Design the piston that turns a wafer robot's arm. Air pushes it along a greased 14 mm bore, and it drives a pinion: module 1, 20 teeth, 20° pressure angle, 14 mm face. The pinion's axis crosses 10 mm from the bore's axis.

Lengths are from the pinion's axis. The piston moves up to 9.4 mm either side of its middle position. The bore is closed at 40.5 mm on the pressure side and at 37.5 mm on the vented side. For the pinion it is cut open over 11.1 mm each way.

The piston carries an O-ring 11 × 1.5, two split acetal guide rings (3 mm wide, 1 mm thick) and a magnet disc 8 × 3. In the middle position the magnet's centre is 25.5 mm toward the pressure side; a switch outside the barrel senses it. Full pressure is 0.7 MPa, which gives 154 mm² × 0.7 = 108 N. Yearly need: 600.

With a pitch radius of 10 mm, the rack's pitch line falls on the piston's own axis. Air and tooth force then act along one line, and the guide rings take only the side thrust, 108 × tan 20° = 39 N.

- **Guide rings, 24.5 mm either side of the middle:** at the end of travel their grooves are still 13.5 mm from the pinion's axis, outside the opening.
- **Eleven tooth gaps:** the pinion dips below the rack's tips over 6.3 mm each way. With 9.4 of travel that makes 15.7 mm, and the gaps reach 16.9.
- **Flat, 44 mm long:** the pinion reaches 19.9 mm along the round body, so it clears both ends.
- **Body, 13.6 mm:** the rings keep it off the bore.
- **Seal groove, 11.4 mm:** it squeezes the O-ring by 13%.

It is turned in one piece from 303, then its flat and teeth are milled; 5.5 mm of steel stays under the gaps. 303 is hardly magnetic, so the magnet's field gets out to the switch. A circlip holds the magnet in its well.

The model, in CadQuery:

```python
"""Rack piston. Its teeth face +Y, and its origin is on its axis, at the middle gap."""

import math
import cadquery as cq

SIDES = (-1, 1)
EDGE = 0.4  # broken edges
SEAL_GAP = 1.3
SEAL_W = 2
WEAR_T = 1
WEAR_W = 3
MAGNET_D, MAGNET_PLAY = 8, 0.1
CLIP_GROOVE = 0.9
CLIP_SEAT = 8.4
MODULE = 1
PRESSURE_ANGLE = 20
BACKLASH = 0.04
RACK_BORE, RACK_ENDS, RACK_FLAT, RACK_GAPS = 14, (-27, 31), 44, 11
RACK_SEAL_X = 28
RACK_WEAR_X = 24.5
RACK_PLAY = 0.4  # off the pistons, which the teeth press sideways onto their wear rings
RACK_MAGNET, RACK_WELL = 3, 7  # its length, and the depth of its well


def disc(x, d, width):
    """A disc about the X axis, from x towards +X."""
    return cq.Workplane("YZ", origin=(x, 0, 0)).circle(d / 2).extrude(width)


def piston_grooves(body, d, seal, rings):
    """For the seal and the wear rings of a piston in the bore d; their middles lie so far along X."""
    for middle, depth, width in [(seal, SEAL_GAP, SEAL_W), *[(ring, WEAR_T, WEAR_W + 0.1) for ring in rings]]:
        x = middle - width / 2
        body = body.cut(disc(x, d, width).cut(disc(x, d - 2 * depth, width)))
    return body


def magnet_well(body, end, depth, magnet):
    """A well for a magnet of that length, with the groove of its circlip."""
    floor = end - depth
    body = body.cut(disc(floor, MAGNET_D + MAGNET_PLAY, depth))
    return body.cut(disc(floor + magnet, CLIP_SEAT, CLIP_GROOVE + MAGNET_PLAY))


pitch, flank = math.pi * MODULE, math.tan(math.radians(PRESSURE_ANGLE))
half, (left, right) = pitch / 4 + BACKLASH / 2, RACK_ENDS

piston = disc(left, RACK_BORE - RACK_PLAY, right - left).edges("<X or >X").chamfer(EDGE)
piston = piston_grooves(piston, RACK_BORE, RACK_SEAL_X, [s * RACK_WEAR_X for s in SIDES])
piston = magnet_well(piston, right, RACK_WELL, RACK_MAGNET)
piston = piston.cut(
    cq.Workplane("XY", origin=(0, MODULE, 0))
    .box(RACK_FLAT, RACK_BORE - MODULE, RACK_BORE, centered=(True, False, True))
)

gap = (
    cq.Workplane("XY")
    .polyline([
        (s * (half + y * flank), y)
        for s, y in ((-1, -1.25 * MODULE), (1, -1.25 * MODULE), (1, 1.5 * MODULE), (-1, 1.5 * MODULE))
    ])
    .close()
    .extrude(RACK_BORE, both=True)
    .val()
)
gaps = cq.Workplane("XY").rarray(pitch, 1, RACK_GAPS, 1).eachpoint(lambda place: gap.moved(place))

result = piston.cut(gaps)
```
